- Guides the sliding output shaft of a wheel nut spindle. Datum: front of the face plate.
- Face plate: 20 mm thick, bore 62 mm. Six M8 screws on a 104 mm circle go in from the front, through the plate, into the drive behind.
- Shaft: 32 mm, turning at 145 rpm and sliding back 50 mm. When out, its round part ends 382 mm ahead, and the front of its 39 mm collar rests 148 mm ahead on a bronze washer, 42 by 2 mm.
- A 42 mm drive sleeve reaches from behind to 92 mm ahead. Its rim must be caught 9 mm behind the datum.
- Bushes: 32x40x30 and 32x38x30 mm. Wiper: 32x45x7 mm.
- Side force at the nut, 470 mm ahead: 4.2 kN.
- Dust outside, grease inside.
- 100 a year.

A side force of 4.2 kN so far out makes this a bending part. The bushes sit as far apart as the collar allows, 124 mm between middles. The front one then takes 4.2 × (177 + 124) / 124 = 10.2 kN.

The outside follows the bending: 72 mm near the flange, then a cone down to 50 mm. The worst section is at the cone's front end, with 10.2 kN × 98 mm / 8,000 mm³ = 125 MPa. Quenched and tempered 42CrMo4 takes that with a wide margin. The nose is turned from bar and blackened.

It ends 315 mm out, 17 mm short of where the shaft's round part stops when pushed in, so the wiper never meets the square.

The smaller bush is the rear one. It goes in from the front, through the larger bush's seat. Shaft and sleeve enter from behind, through a 44 mm bore. A 62 mm pilot with an O-ring centres the 14 mm flange, and the screw heads are sunk in it.

CAD program (OpenSCAD, mm):

```openscad
// Nose.

$fn = 192;
eps = 0.01;

PILOT_PLAY = 0.04;
CLEAR_M8 = 9.0;
SEAL_GROOVE_W = 2.7;  // for a 2 mm cord
SEAL_GROOVE_DEPTH = 1.6;
PILOT_D = 62;
PILOT_L = 9;
FLANGE_D = 122;
FLANGE_T = 14;
FLANGE_SCREWS = 6;
FLANGE_R = 52;
FLANGE_SINK_D = 14;
FLANGE_SINK = 8.5;
NOSE_L = 315;
NOSE_D = 50;
NECK_L = 88;
NECK_D = 72;
CONE_END = 195;
WIPER_D = 45;
WIPER_W = 7;
FRONT_BUSH_D = 40;  // ISO 4379
REAR_BUSH_D = 38;
BUSH_L = 30;
THRUST_D = 42;
THRUST_T = 2;
THRUST_AT = -150;
FRONT_BUSH_AT = -NOSE_L + WIPER_W;
REAR_BUSH_AT = THRUST_AT - 4 - BUSH_L;
NOSE_THROAT_D = 34;
NOSE_BORE_D = 44;

// A corner of a turned outline: diameter, height, chamfer, fillet.
function P(d, z, c = 0, r = 0) = [d, z, c, r];

function point(p) = [p[0] / 2, p[1]];
function unit(v) = v / norm(v);

// The points of corner p, with u and v the directions to its neighbours; fillets are for square corners.
function corner(p, u, v) =
    p[2] > 0 ? [point(p) + p[2] * u, point(p) + p[2] * v] :
    p[3] > 0 ? [for (k = [0 : 24])
        let (t = k * 90 / 24)
        point(p) + p[3] * (u * (1 - sin(t)) + v * (1 - cos(t)))] :
    [point(p)];

// The section of a turned piece, from its outline and its bore, both listed toward +Z.
module half_section(outside, inside) {
    corners = concat(outside, [for (i = [len(inside) - 1 : -1 : 0]) inside[i]]);
    n = len(corners);
    polygon([for (i = [0 : n - 1])
        let (
            p = corners[i],
            u = unit(point(corners[(i + n - 1) % n]) - point(p)),
            v = unit(point(corners[(i + 1) % n]) - point(p))
        )
        each corner(p, u, v)]);
}

// A square groove from z on, in a shaft or bore of diameter d.
function groove(d, floor_d, z, width) =
    [P(d, z), P(floor_d, z), P(floor_d, z + width), P(d, z + width)];

function seal_groove(bore_d, z) =
    groove(bore_d - PILOT_PLAY, bore_d - 2 * SEAL_GROOVE_DEPTH, z, SEAL_GROOVE_W);

NOSE_SEAL_Z = 3;
NOSE_OUTSIDE = [
    P(NOSE_D, -NOSE_L, c = 0.5),
    P(NOSE_D, -CONE_END),
    P(NECK_D, -NECK_L),
    P(NECK_D, -FLANGE_T, r = 4),
    P(FLANGE_D, -FLANGE_T, c = 0.5),
    P(FLANGE_D, 0, c = 0.5),
    P(PILOT_D - PILOT_PLAY, 0),
    each seal_groove(PILOT_D, NOSE_SEAL_Z),
    P(PILOT_D - PILOT_PLAY, PILOT_L, c = 0.8)
];
NOSE_INSIDE = [
    P(WIPER_D, -NOSE_L, c = 0.4),
    P(WIPER_D, FRONT_BUSH_AT),
    P(FRONT_BUSH_D, FRONT_BUSH_AT, c = 0.6),
    P(FRONT_BUSH_D, FRONT_BUSH_AT + BUSH_L),
    P(REAR_BUSH_D + 0.4, FRONT_BUSH_AT + BUSH_L),
    P(REAR_BUSH_D + 0.4, REAR_BUSH_AT - 1),
    P(REAR_BUSH_D, REAR_BUSH_AT),
    P(REAR_BUSH_D, REAR_BUSH_AT + BUSH_L),
    P(NOSE_THROAT_D, REAR_BUSH_AT + BUSH_L),
    P(NOSE_THROAT_D, THRUST_AT),
    P(THRUST_D, THRUST_AT),
    P(THRUST_D, THRUST_AT + THRUST_T),
    P(NOSE_BORE_D, THRUST_AT + THRUST_T + 1),
    P(NOSE_BORE_D, PILOT_L, c = 1)
];

// A flange screw's hole, with its head sunk from the front.
module screw_hole() {
    translate([0, 0, -eps]) {
        cylinder(h = FLANGE_T + 2 * eps, d = CLEAR_M8);
        cylinder(h = FLANGE_SINK + eps, d = FLANGE_SINK_D);
    }
}

module nose() {
    difference() {
        rotate_extrude() half_section(NOSE_OUTSIDE, NOSE_INSIDE);
        for (k = [0 : FLANGE_SCREWS - 1])
            rotate([0, 0, k * 360 / FLANGE_SCREWS])
                translate([FLANGE_R, 0, -FLANGE_T])
                    screw_hole();
    }
}

nose();
```
